Design the panel that closes the top of a desk hutch and holds up its two inner partitions. Datum: the middle of the hutch, its front face, and the panel's underside.

The ends' inner faces are at x ±814, each with a rebate 8 mm deep and 18 high, open at the top. A solid rail 124 mm high is glued along the front, with its rear face at y 22. The back's face is at y 309; it is 21 mm thick, with screw holes at x ±120, ±463.5 and ±703.5, 9 mm up. The partitions are 18 mm thick, centred at x ±344. They rise 8 mm above the datum, and have pilot holes in their top edges at y 80, 170 and 260. Each pulls down with 335 N.

A small lamp screws to the underside at x ±27, y 150, and its cable clip at x 12, y 270. Nobody sees the upper face. 400 a year.

Two partitions pull down on a panel that spans 1628 mm. At 18 mm thick and with 8000 MPa it would sag 335·470·(3·1628² − 4·470²)/(24·8000·139 500) = 42 mm alone, so its job is to tie the partitions to the front rail and the back, which are stiff on edge. Thickness then follows the ends' rebates: 18 mm veneered plywood, sawn and routed.

It is 1644 mm long, to fill both rebates, and 287 mm deep, from rail to back. Two slots underneath, 18.2 mm wide and 8 deep, locate the partitions and leave 10 mm above them. The load pulls out of these slots, so three 4 mm holes over each take screws from above, countersunk because the face is free.

Six 2.5 mm pilots, 21 mm deep, take the back's screws in the middle of the rear edge. The lamp's pilots are 2 mm and stop at 12, so they don't break through.

The part in CadQuery (millimetres):

```python
"""Top."""

import cadquery as cq

HALF = 832
DEPTH = 330
BOARD = 18  # plywood, bought veneered and calibrated to +-0.2
FRONT = 22  # thickness of posts and rails
BAY = 335  # half the open bay
HOUSE = 8
FIT = 0.2
INSIDE = HALF - BOARD
JAMB = BAY + BOARD
CUPBOARD_X = (JAMB + INSIDE) / 2
SHEET, RIB = 6, 15  # thickness of the sheets and of the frame
REAR = DEPTH - SHEET - RIB
CASE_SCREW = (3.5, 40)
CLEAR = 4
PILOT = 2.5
SMALL_PILOT = 2
PILOT_DEPTH = 12
TOP_SCREWS_Y, SHEET_SCREWS = (80, 170, 260), (-120, 120)
PARTITION_X = BAY + BOARD / 2
HEAD_SCREWS_X = [mid + x for mid in (-CUPBOARD_X, 0, CUPBOARD_X) for x in SHEET_SCREWS]
BACK_PILOT = CASE_SCREW[1] - SHEET - RIB + 2
PUCK_Y = 150
PUCK_HOLES = (-27, 27)
CLIP_Y = 270
CLIP_SCREW_X = 12
PUCK_SCREWS = [(x, PUCK_Y) for x in PUCK_HOLES] + [(CLIP_SCREW_X, CLIP_Y)]

housings = (
    cq.Workplane("XY", origin=(0, FRONT, 0))
    .pushPoints([(-PARTITION_X, 0), (PARTITION_X, 0)])
    .box(BOARD + FIT, REAR - FRONT, HOUSE, centered=(True, False, False))
)

top = (
    cq.Workplane("XY", origin=(0, FRONT, 0))
    .box(2 * (INSIDE + HOUSE), REAR - FRONT, BOARD, centered=(True, False, False))
    .cut(housings)
    .copyWorkplane(cq.Workplane("XY", origin=(0, 0, BOARD)))
    .pushPoints([(x, y) for x in (-PARTITION_X, PARTITION_X) for y in TOP_SCREWS_Y])
    .cskHole(CLEAR, 2 * CASE_SCREW[0], 90, depth=BOARD)
    # rear edge: local y runs along the board
    .copyWorkplane(cq.Workplane("ZX", origin=(0, REAR, BOARD / 2)))
    .pushPoints([(0, x) for x in HEAD_SCREWS_X])
    .hole(PILOT, BACK_PILOT)
    # underside: local x runs to the rear
    .copyWorkplane(cq.Workplane("YX", origin=(0, 0, 0)))
    .pushPoints([(y, x) for x, y in PUCK_SCREWS])
    .hole(SMALL_PILOT, PILOT_DEPTH)
)

result = top
```
